A drone stands on two long bars, one under each leg. This note covers the bar; 300 are needed each year.

Measure from the middle of its length.

- The leg's fitting holds the bar in a 16.1 mm hole that reaches 14 mm to each side of the middle. An M3 screw crosses the bar there, close to level.
- A rubber ball cap is pushed over each end. Its hole is 15.7 mm across and 26 mm deep, and the ball's centre lies 12 mm in from the hole's bottom.
- The balls touch the ground 226 mm fore and aft of the middle, so that the aircraft does not tip.

The worst landing puts 252 N upward on one ball. The bars are lifted in flight by a small motor, so every gram counts. They get wet and scratched.

From the ball to the edge of the fitting is 226 − 14 = 212 mm, so the landing bends the bar with 252 N × 212 mm = 53 N m. A 16 mm tube with a 1 mm wall has a section modulus of 166 mm³, which gives 321 MPa. 6061, with a yield point near 276 MPa, would bend. 7075 yields near 500 MPa and keeps the wall at 1 mm and the weight at about 63 g.

The length follows from the balls: 226 mm plus 12 mm at each end, or 476 mm. The caps stretch by 0.3 mm over the tube and hold by their own grip.

It is drawn tube, sawn to length, with one 3.4 mm hole through the middle. The hole runs close to level, near the neutral axis of the landing load, and sits inside the fitting. Anodising protects the surface.

CAD program (build123d, mm):

```python
"""Skid, the bar under a leg. z runs along it from one end, so the middle of its length is at z = 238; the screw's hole runs along x."""

from build123d import *

CLEAR = {2: 2.4, 2.5: 2.9, 3: 3.4, 4: 4.5}
TUBE_WALL = 1
SKID_D = 16
SKID_L = 476
DOWN, UP = (Align.CENTER, Align.CENTER, Align.MAX), (Align.CENTER, Align.CENTER, Align.MIN)


def holes(plane, spots, d, depth):
    with Locations(plane), Locations(*spots):
        Cylinder(d / 2, depth, align=DOWN, mode=Mode.SUBTRACT)


def tube(d, length):
    Cylinder(d / 2, length, align=UP)
    Cylinder(d / 2 - TUBE_WALL, length, align=UP, mode=Mode.SUBTRACT)


with BuildPart() as skid:
    tube(SKID_D, SKID_L)
    holes(Plane.YZ.offset(SKID_D), [(0, SKID_L / 2)], CLEAR[3], 2 * SKID_D)

result = skid.part
```
